This link ties a passive knee to the outboard end of a wheel's axle, 115 mm away, and closes the loop of a robot's leg.

Datum: wheel axis at the link's outboard face, x toward the knee, z inboard; in mm.

- Wheel end: one flanged bearing, 16 outside × 5, flange 18 × 1.1, put in from outboard. The turning wheel's screw heads reach z 7.5.
- Knee end, x 115: two of the same bearings with a 2.6 spacer between their inner rings, filling z −1.1 to 11.5. The inner ring at z 11.5 is clamped against a collar; the outer ring's flange must not be. The next link's face is at z 12.5.
- Load: up to 145 N along the link, push or pull.
- Dry indoor use, with occasional falls.
- Needed: 100 a year.

Push is the case to check, since the link is slender. A bar of 12.5 × 6 mm in PETG buckles at about π² × 2000 × 221 / 115² = 330 N, against 145 N. The axle bearing's middle lies 1.6 mm off the bar's, which adds bending, but the total stays below 10 MPa.

It is printed solid on its outboard face. The knee boss rises to 11.5 mm from that face, so nothing needs support and the layers run along the link.

All bearings share a 15.9 mm bore, 0.1 mm under their size for a press fit. Each bore goes right through, so one reamer pass lines up both knee bearings. The inboard knee flange drops into a recess 18.5 mm wide and 1.25 mm deep. That leaves 0.15 mm of air under the flange, so the clamp passes through the inner rings only.

The end discs are 22 and 24 mm, which leaves 3 mm of wall round the axle's bearing and 2.75 mm round the knee's recess.

CAD program (FreeCAD, mm):

```python
"""Outer link."""

import math

import FreeCAD as App
import Part
from FreeCAD import Vector

LOWER_L = 115
LEAD_IN, EDGE = 0.3, 0.5
BEARING_D = 16
SEAT_D = BEARING_D - 0.1  # a through bore, reamed 5/8 inch + 0.025; the bearings are pressed in
RECESS_D, RECESS_L = 18.5, 1.25  # for a knee's second flange, 0.15 deeper than this, so that the screw never clamps through the balls
KNEE_BOSS_D = 24
AXLE_BOSS_D = 22
LOWER_W, LOWER_T = 12.5, 6
BLEND_R = 14
KNEE_BOSS_L = 11.5


def blend_points(end_d, width):
    """Start, middle and end of the blend from a round end at the origin to a bar along +x, on the +y side."""
    r = end_d / 2
    y = width / 2 + BLEND_R
    x = math.sqrt((r + BLEND_R) ** 2 - y**2)
    centre = Vector(x, y, 0)
    on_end = centre * (r / (r + BLEND_R))
    on_bar = Vector(x, width / 2, 0)
    toward_bar = (on_end + on_bar) * 0.5 - centre
    middle = centre + toward_bar * (BLEND_R / toward_bar.Length)
    return on_end, middle, on_bar


def link_outline(length, first_d, second_d, width):
    """Two round ends and the bar between them, blended."""
    a1, m1, b1 = blend_points(first_d, width)
    a2, m2, b2 = [Vector(length - p.x, p.y, 0) for p in blend_points(second_d, width)]
    c1, n1, d1, c2, n2, d2 = [Vector(p.x, -p.y, 0) for p in (a1, m1, b1, a2, m2, b2)]
    curves = [
        Part.Arc(a1, Vector(-first_d / 2, 0, 0), c1),
        Part.Arc(c1, n1, d1),
        Part.LineSegment(d1, d2),
        Part.Arc(d2, n2, c2),
        Part.Arc(c2, Vector(length + second_d / 2, 0, 0), a2),
        Part.Arc(a2, m2, b2),
        Part.LineSegment(b2, b1),
        Part.Arc(b1, m1, a1),
    ]
    return Part.Face(Part.Wire([c.toShape() for c in curves]))


def lower_link(wheel_end_d):
    """Origin on the wheel's axis at the outboard face, x toward the knee, z inboard. One bore takes both F688 bearings of the knee."""
    link = link_outline(LOWER_L, wheel_end_d, KNEE_BOSS_D, LOWER_W).extrude(Vector(0, 0, LOWER_T))
    rims = [e for e in link.Edges if abs(e.CenterOfMass.z - LOWER_T / 2) > LOWER_T / 2 - 0.01]
    link = link.makeChamfer(EDGE, rims)

    boss = Part.makeCylinder(KNEE_BOSS_D / 2, KNEE_BOSS_L - EDGE, Vector(LOWER_L, 0, EDGE))
    boss = boss.makeChamfer(EDGE, [e for e in boss.Edges if e.CenterOfMass.z > KNEE_BOSS_L - 0.01])
    link = link.fuse(boss).removeSplitter()

    seat_top = KNEE_BOSS_L - RECESS_L
    link = link.cut(Part.makeCylinder(RECESS_D / 2, RECESS_L, Vector(LOWER_L, 0, seat_top)))
    link = link.cut(Part.makeCylinder(SEAT_D / 2, KNEE_BOSS_L, Vector(LOWER_L, 0, 0)))
    link = link.cut(Part.makeCone(SEAT_D / 2 + LEAD_IN, SEAT_D / 2, LEAD_IN, Vector(LOWER_L, 0, 0)))
    link = link.cut(Part.makeCone(SEAT_D / 2, SEAT_D / 2 + LEAD_IN, LEAD_IN, Vector(LOWER_L, 0, seat_top - LEAD_IN)))
    return link


link = lower_link(AXLE_BOSS_D)
# F688 bearing of the wheel axle; the link is captive between its flange and the hub
link = link.cut(Part.makeCylinder(SEAT_D / 2, LOWER_T))
link = link.cut(Part.makeCone(SEAT_D / 2 + LEAD_IN, SEAT_D / 2, LEAD_IN))

result = link.removeSplitter()
Part.show(result)
```
